Four of these drive a toy robot, two on each axle, so 400,000 are needed a year. They run hidden in the boots, on hard floors.

- Axle: a knurled seat of 2 mm, from 9.8 to 15 mm from the axle's middle. Inboard of it, a 45° shoulder rises to 2.5 mm.
- Gearbox: its side is 9.4 mm from the middle. Nothing but the wheels keeps the axle from wandering sideways, and they must still turn freely.
- The opening in the boot's sole ends 15.7 mm from the middle.
- Tyre: soft, 24 mm outside and 5 mm wide, stretched on by hand. Its inside is drawn to suit the wheel. It mustn't creep round or walk off sideways.
- Worst torque: 75 mN·m, the most at which the drive's clutch slips, if one wheel takes it all.

A stretched tyre on a smooth rim would creep under torque and walk off when the toy spins on the spot. The 19 mm rim therefore carries eight lugs, 0.8 mm high, which lie in pockets of the tyre. They hold it round the rim and across it. 75 mN·m at 9.5 mm is 7.9 N, or about 1 N a lug. The rim leaves 2.5 mm of soft material under the tread, and the lugs leave 1.7 mm.

The 1.97 mm bore is pressed on the knurl. The hub stands 0.4 mm proud on the inside, and its countersink stops on the axle's shoulder. That sets the wheel's place without a gauge and leaves 0.2 mm of play to the gearbox. If the axle wanders, the small hub touches the gearbox and the rim stays clear.

A 1.5 mm web with six thin spokes joins hub and rim, so there is no thick plastic to sink. ABS is stiff and cheap enough, and moulding gives lugs and bore in one shot.

The part in OpenSCAD (millimetres):

```openscad
// Wheel, drawn along z, which points outward; z = 0 is the rim's inner face, 10 mm from the axle's middle.

$fn = 96;

LEAD_IN = 0.2;
SHAFT_D = 2;
HUB_BORE = SHAFT_D - 0.03;
RIM_D = 19;
WHEEL_X = [10, 15];
AXLE_FLOAT = 0.2;
HUB_D = 5;
WEB = 1.5;
SPOKES = 6;
RIM_LUGS = 8;
RIM_LUG = [0.8, 3, 1.6];  // high, long, wide: they lie in pockets of the tyre, and hold it round the rim and across it
BOX_OUT = 9.4;

r = RIM_D / 2;
hub = HUB_D / 2;
wide = WHEEL_X[1] - WHEEL_X[0];
nose = BOX_OUT + AXLE_FLOAT - WHEEL_X[0];
eps = 0.01;

module rim_lug() {
    translate([r - 1, -RIM_LUG[1] / 2, (wide - RIM_LUG[2]) / 2])
        cube([RIM_LUG[0] + 1, RIM_LUG[1], RIM_LUG[2]]);
}

module spoke() {
    long = r - hub - 0.5;
    translate([(hub + r - WEB) / 2 - long / 2, -0.6, WEB - eps])
        cube([long, 1.2, wide - WEB - 1 + eps]);
}

module body() {
    rotate_extrude()
        polygon([
            [0, nose], [hub - 0.1, nose], [hub, 0], [r - 0.05, 0],
            [r, wide / 2], [r - 0.05, wide - 0.3], [r - 0.3, wide],
            [r - 1.3, wide], [r - 1.4, WEB], [hub, WEB],
            [hub - 0.1, wide], [0, wide]
        ]);
}

module bore() {
    translate([0, 0, nose - eps])
        cylinder(d = HUB_BORE, h = wide - nose + 2 * eps);
    // it stops on the axle's shoulder
    translate([0, 0, nose - eps])
        cylinder(r1 = HUB_BORE / 2 + LEAD_IN + eps, r2 = HUB_BORE / 2, h = LEAD_IN + eps);
}

difference() {
    union() {
        body();
        for (i = [0 : SPOKES - 1])
            rotate([0, 0, i * 360 / SPOKES]) spoke();
        for (i = [0 : RIM_LUGS - 1])
            rotate([0, 0, i * 360 / RIM_LUGS]) rim_lug();
    }
    bore();
}
```
